- Purpose: turn with a knob and carry an orbiting cap round a 3.5 mm radius. Measure from the chamber-side end.
- Cap bearing 15 x 24 x 5, at 0 to 5, its axis 3.5 off centre. It is held by its outer ring; the inner ring is 17.9 across and must run free. The cap's 15 mm nose reaches 11.
- Main bearings, 440C: 25 x 32 x 4 at 7.5 to 11.5, inner ring 27.2 across; 12 x 21 x 5 at 22 to 27. A spring pushes them apart with 14 N, and this part must hold their inner rings against it.
- Housing bores: 33.6 up to 7.5, 28 from 12.2 to 15.5, 19 from 15.5 to 22.
- Knob: bore 12 H7, at 28 to 35, gripped by two M4 cup points at 31.
- Loads: 0.98 N m, 280 N at the cap bearing, 410 N at the large bearing.
- Air, baked at 150 °C; 400 a year.

The bake decides the material. The bearings are 440C, and 420 stainless expands as they do, so the fits stay put. It is bought soft and turned.

The head is 33 across. A 24 mm recess set 3.5 off centre still leaves 1 mm of wall at its thin side, and 0.3 stays free to the housing. The recess is open at the end and turned in an offset set-up. Its floor carries the outer ring, with a 21 mm relief so the inner ring runs free. A 16 mm pocket goes on to 12 mm depth for the cap's nose. It leaves 1 mm of wall under the large bearing's journal.

A 27 mm hub touches only the large bearing's inner ring. The 25 mm journal is a light press fit. The 11.99 stem lets the small bearing and the knob slide on. A groove for a 12 x 1 circlip holds the small bearing at 27 mm, so hub and clip together take the spring's 14 N.

CAD program (CadQuery, mm):

```python
"""Driver."""

import cadquery as cq

EDGE, CHAMFER = 0.3, 0.5
PRESS, SLIDE = 0.005, 0.01  # interference of a pressed bearing ring, play of one that is slid on
THROW = 3.5  # offset of crank pin and driver recess
STEM_BORE = 12  # 6801
CRANK_WIDTH = 3.5  # 618/6
ORBIT_OD, ORBIT_WIDTH = 24, 5  # 6802
DRIVE_BORE = 25  # 6705
CLIP_GROOVE, CLIP_SLOT = 11.5, 1.1  # DIN 471, 12 x 1
FLANGE_T = 12.7
NECK_FREE = 24
COLLAR_L = 9
BELLOWS_L = 36
LIP_H = 5.3
CAP_SEAT = 9
HEAD_D, HEAD_L, HUB_D, HUB_L, JOURNAL_L = 33, 6.5, 27, 1, 7
RELIEF_D, RELIEF_L, POCKET_D, POCKET_DEPTH = 21, 0.5, 16, 12  # room for the cap bearing's inner ring and the cap's nose
BODY_L = 125
KNOB_END_T = 7
SLEEVE_AT = FLANGE_T + NECK_FREE
NECK_END = SLEEVE_AT + COLLAR_L + LIP_H
CAP_AT = NECK_END + BELLOWS_L
PIN_AT = CAP_AT + CAP_SEAT - 2 * CRANK_WIDTH
DRIVER_AT = PIN_AT + CRANK_WIDTH - ORBIT_WIDTH / 2  # the cap's one bearing lies midway, so the crank's two share the load
FLOOR_AT = BODY_L - KNOB_END_T
DRIVE_JOURNAL = DRIVE_BORE + PRESS
ORBIT_SEAT = ORBIT_OD - PRESS
STEM_D = STEM_BORE - SLIDE
DRIVER_L = BODY_L - DRIVER_AT
JOURNAL_Z = HEAD_L + HUB_L
STEM_GROOVE_Z = FLOOR_AT - CLIP_SLOT - DRIVER_AT


stem = JOURNAL_Z + JOURNAL_L
driver = (
    cq.Workplane("XY")
    .circle(HEAD_D / 2).extrude(HEAD_L)
    .faces(">Z").edges().chamfer(EDGE)
    .faces(">Z").workplane().circle(HUB_D / 2).extrude(HUB_L)
    .faces(">Z").workplane().circle(DRIVE_JOURNAL / 2).extrude(JOURNAL_L)
    .faces(">Z").edges().chamfer(CHAMFER)
    .faces(">Z").workplane().circle(STEM_D / 2).extrude(DRIVER_L - stem)
    .faces(">Z").edges().chamfer(CHAMFER)
)

clip_groove = (
    cq.Workplane("XY", origin=(0, 0, STEM_GROOVE_Z))
    .circle(HEAD_D / 2).circle(CLIP_GROOVE / 2).extrude(CLIP_SLOT)
)

recess = (
    cq.Workplane("XY", origin=(THROW, 0, 0))
    .circle(ORBIT_SEAT / 2).extrude(ORBIT_WIDTH)
    .faces(">Z").workplane().circle(RELIEF_D / 2).extrude(RELIEF_L)
    .faces(">Z").workplane().circle(POCKET_D / 2).extrude(POCKET_DEPTH - ORBIT_WIDTH - RELIEF_L)
)

result = (
    driver.cut(clip_groove).cut(recess)
    .faces("<Z").edges(cq.selectors.RadiusNthSelector(0)).chamfer(EDGE)
)
```
